We need the back left corner post of a food machine's welded frame, ten a year. It carries a quarter of 285 kg, and cables run up inside it. Heights are from its lower end, which stands on a foot plate; the roof lies at 1977.5.

Rails 70 mm square meet its right and front faces flush, from 34, 572 and 1725 upward. On the left face, M5 screws hold door hinges at 122, 202, 474 and 554, 19.5 forward of the centre line, and a window at 684.5, 1184.5 and 1684.5, 17 forward. On the back face a stop button has M5 screws at 939 and 1049 and its lead at 994, all 7 right of centre. Cables pass the right face in 25 mm grommets at 414, 464, 514, 1829, 1879 and 1929, 10 forward. The room is wiped down daily.

The rails fix the outside at 70 mm square, and the cables want it hollow, so this is 304 square tube, sawn to 1977.5 and drilled in a jig. The wall is 3 mm. Weight hardly matters to it: 700 N on the 710 mm² left at the worst holes is about 1 N/mm². What the wall has to do is hold screws and survive the holes.

A 3 mm wall is too thin for a good M5 thread and can't be reached from inside, so the nine screw holes are 7 mm with a small countersink, for rivet nuts that sit flush. That lets hinge and window lie flat on the face.

The six 25 mm cable holes stand in two groups of three, 50 apart, which leaves 25 mm of wall between neighbours. The groups miss all three rail joints, so no weld runs into a hole. The stop button's lead gets a plain 8 mm hole. The inside is 64 mm clear, and the top stays open until the roof goes on, so cables can be guided from above.

The model, in OpenSCAD:

```openscad
// Back left post.

$fn = 96;

WIDTH = 1040;
DEPTH = 860;
HEIGHT = 2085;
TUBE = 70;
TUBE_R = 5;
TUBE_WALL = 3;
SPAN_X = WIDTH - 2 * TUBE;
SPAN_Y = DEPTH - 2 * TUBE;
FOOT_Z = 90;
FOOT_PLATE = 16;
SKIN = 1.5;  // sheet thicknesses
DECK_T = 2;
BOTTOM_Z = 140;  // undersides of the three rings of rails
DECK_RAIL_Z = 678;
HEADER_Z = 1831;
POST_Z = FOOT_Z + FOOT_PLATE;
POST_TOP = HEIGHT - SKIN;
FLOOR_Z = BOTTOM_Z + TUBE;
DECK_Z = DECK_RAIL_Z + TUBE + DECK_T;
BASE_MID = (FLOOR_Z + DECK_RAIL_Z) / 2;
GAP = 3;
GUARD_MID = (DECK_Z + HEADER_Z) / 2;
HINGE_HOLES = [17, 40];
BASE_HINGES = 176;  // above and below the door's middle
PANE_BOLT_Y = 378;
PANE_BOLT_Z = 500;
POST_HOLE_D = 25;
POST_HOLE_Y = 385;
POST_HOLES_LOW = [520, 570, 620];
POST_HOLES_HIGH = [1935, 1985, 2035];
STATION_AT = [478, 1100];  // a second stop button behind the back left post, for the infeed and the back door
STATION_SCREWS = 55;
BOTH = [-1, 1];
RIVET_NUT = [7, 7.8];  // M5 with a small countersunk head: hole, head
POST_PLACE = [-(WIDTH - TUBE) / 2, (DEPTH - TUBE) / 2, POST_Z];
eps = 1;

// Holes start at z = 0 and go up along z.
module bore(d, depth) {
    translate([0, 0, -eps])
        cylinder(d = d, h = depth + eps);
}

module for_rivet_nut(wall) {
    r = RIVET_NUT[0] / 2;
    head = RIVET_NUT[1] / 2;
    rotate_extrude()
        polygon([[0, -eps], [head, -eps], [head, 0], [r, head - r], [r, wall + 1], [0, wall + 1]]);
}

module rounded_square(w, r) {
    offset(r = r)
        square(w - 2 * r, center = true);
}

module box_tube(w, wall, r, length) {
    difference() {
        linear_extrude(length)
            rounded_square(w, r);
        translate([0, 0, -eps])
            linear_extrude(length + 2 * eps)
                rounded_square(w - 2 * wall, r - wall);
    }
}

// In the product's coordinates.
module post_holes() {
    // side door's hinges
    for (hinge = BOTH, s = BOTH)
        translate([-WIDTH / 2, (SPAN_Y - GAP) / 2 + HINGE_HOLES[0],
                   BASE_MID + hinge * BASE_HINGES + s * HINGE_HOLES[1]])
            rotate([0, 90, 0])
                for_rivet_nut(TUBE_WALL);

    // stop button: its screws and its lead
    translate([-STATION_AT[0], DEPTH / 2, STATION_AT[1]]) {
        for (s = BOTH)
            translate([0, 0, s * STATION_SCREWS])
                rotate([90, 0, 0])
                    for_rivet_nut(TUBE_WALL);
        rotate([90, 0, 0])
            bore(8, TUBE_WALL + 1);
    }

    // pane's bolts
    for (k = [-1, 0, 1])
        translate([-WIDTH / 2, PANE_BOLT_Y, GUARD_MID + k * PANE_BOLT_Z])
            rotate([0, 90, 0])
                for_rivet_nut(TUBE_WALL);

    // cables run inside the posts
    for (z = concat(POST_HOLES_LOW, POST_HOLES_HIGH))
        translate([-SPAN_X / 2, POST_HOLE_Y, z])
            rotate([0, -90, 0])
                bore(POST_HOLE_D, TUBE_WALL + 1);
}

difference() {
    box_tube(TUBE, TUBE_WALL, TUBE_R, POST_TOP - POST_Z);
    translate(-POST_PLACE)
        post_holes();
}
```
